Between the two side plates of a handlebar turret there is an open back and top. Close them, so that rain stays out and the turret does not rack when somebody pushes the grips sideways with 300 N, 1.6 m from the swivel axis.

From the swivel axis and the foot plate's top: the side plates' rear edge is at u -42. It rises to height 124, is cut off to u -32 at 132, and then climbs to u 130 at 148. Their inner faces lie 32 mm left and 30 mm right of the middle. Two leads, 10 and 7 mm thick, come up on the axis and turn forward inside. The handlebar's web swings as near as u 143 at height 164.

40 a year, outdoors.

One folded strip is to do both jobs. It stands on the foot at u -42, turns forward near height 131, and ends under the swinging web, at u 160, height 151.

The web's rear edge stands at u 143 with the handlebar at its highest and at u 155 at its lowest. A strip that stopped at u 112 would leave a slot of 31 to 43 mm open across the top, and rain would get in. At u 160 the strip reaches about 5 mm under the web at its lowest setting, stays at least 14 mm below it at every height, and clears the 16 mm pivot pin at u 168, height 134, by 8 mm.

It is 62 mm wide, exactly the space between the side plates, so it can be welded to both and to the foot. Three sides of the turret then form a closed wall, which keeps the plates from leaning over.

The sheet is 3 mm mild steel, thick enough to weld to the side plates without burning through. The single bend has a 12 mm inside radius; it follows the cut-off corner of the side plates and gives the leads no sharp corner to rub on.

Laser cutting and one stroke of the press brake make it. It is powder-coated together with the turret.

CAD program (CadQuery, mm):

```python
"""Turret cap. x is u, from the swivel axis; the foot plate's top lies at z = 1000, and -y is left."""

import math
import cadquery as cq

ROOF_Z = 978
INDEX_T = 10
FOOT_Z, FOOT_T = ROOF_Z + INDEX_T + 2, 10
TURRET_HALF, TURRET_T, TURRET_U, TURRET_TOP = 36, 4, -42, 1132
BEAM_T = 3
LOCK_CHEEK_T = 6

FOOT_TOP = FOOT_Z + FOOT_T


def make_turret_cap():
    """Ends under the handlebar's web, so that no slot stays open to the rain at any height"""
    bend_r = 12
    right, left = TURRET_HALF - LOCK_CHEEK_T, TURRET_T - TURRET_HALF
    corner_z = TURRET_TOP - 1
    end_u, end_z = 160, 1151
    slope = math.atan2(end_z - corner_z, end_u - TURRET_U)

    # Inner side of the sheet
    inner_u = TURRET_U + BEAM_T
    inner_z = corner_z + BEAM_T * math.tan(slope) - BEAM_T / math.cos(slope)
    inner_end = (end_u + BEAM_T * math.sin(slope), end_z - BEAM_T * math.cos(slope))

    mid_y = (right + left) / 2
    return (
        cq.Workplane("XZ", origin=(0, right, 0))
        .polyline([
            (TURRET_U, FOOT_TOP),
            (TURRET_U, corner_z),
            (end_u, end_z),
            inner_end,
            (inner_u, inner_z),
            (inner_u, FOOT_TOP),
        ])
        .close()
        .extrude(right - left)
        .edges("|Y")
        .edges(cq.selectors.NearestToPointSelector((inner_u, mid_y, inner_z)))
        .fillet(bend_r)
        .edges("|Y")
        .edges(cq.selectors.NearestToPointSelector((TURRET_U, mid_y, corner_z)))
        .fillet(bend_r + BEAM_T)
    )


result = make_turret_cap()
```
